Job: close the underside of a robot's foot and carry the small units inside it. Datum is the turning axis, x forward, heights from the booth floor. The foot has a recess 350 mm across, its face 8 mm up, with twelve M5 threads on a 330 circle, the first at 15°. A seal there closes to 0.8 mm. The M5 button heads, 2.75 mm high, must stay off the floor. These screws also earth the plate to the foot.

Standing on top, all screwed from above:
- connector bracket: M4 at (−89, ±44)
- circuit board: M3 at (±31, 84) and (±31, 116)
- battery: M4 at (100, −5) and (100, 65)
- air manifold: M4 at (±25, −104)
- two cable clips: M4 at (−11.5, 52) and (−12, −54)

Purge air presses with up to 5 kPa. Yearly need: 300.

The height under the foot decides the thickness. Of the 8 mm, the seal takes 0.8 and the screw heads 2.75. A 4 mm plate leaves 0.45 mm over the floor; 5 mm would stand on its screws.

Four millimetres is also enough to thread. The small units screw straight into the plate: eight M4 and four M3 holes, tapped through, with no nuts to hold underneath. Thread locker on their screws seals the holes against the purge air. Under 5 kPa a simply supported plate of this size bows about 0.2 mm.

I laser-cut it from mild steel, tap it and paint it, with the threads and the seats under the twelve M5 heads masked: the bare seats earth the plate through its screws. The disc is 346 mm across, 2 mm clear of the recess all round. Twelve 5.5 mm holes on the 330 circle take the M5 screws and leave 5.25 mm to the edge.

The part in CadQuery (millimetres):

```python
"""Floor plate. Its underside is z = 0, which lies 3.2 mm above the booth floor; x and y are the brief's."""

import cadquery as cq


def corners(x0, x1, y0, y1):
    return [(x0, y0), (x1, y0), (x1, y1), (x0, y1)]


CLEARANCE = {3: 3.4, 4: 4.5, 5: 5.5, 6: 6.6, 8: 9, 10: 11}

FLOOR_PLATE, FLOOR_SHEET = 346, 4
BRACKET_SCREWS = [(-104 + 15, -44), (-104 + 15, 44)]
BASE_BOARD_SCREWS = corners(-31, 31, 100 - 16, 100 + 16)
BATTERY_SCREWS = [(100, 30 - 35), (100, 30 + 35)]
MANIFOLD_SCREWS = [(-25, -104), (25, -104)]
BASE_CLIP_SCREWS = [(-11.5, 52), (-12, -54)]  # clamp the encoder leads and the air tubes ahead of the twist of axis 1

result = (
    cq.Workplane("XY")
    .circle(FLOOR_PLATE / 2)
    .extrude(FLOOR_SHEET)
    .faces(">Z")
    .workplane(origin=(0, 0, 0))
    .polarArray(330 / 2, 15, 360, 12)
    .hole(CLEARANCE[5])
    .pushPoints(BRACKET_SCREWS + BATTERY_SCREWS + MANIFOLD_SCREWS + BASE_CLIP_SCREWS)
    .hole(4)
    .pushPoints(BASE_BOARD_SCREWS)
    .hole(3)
)
```
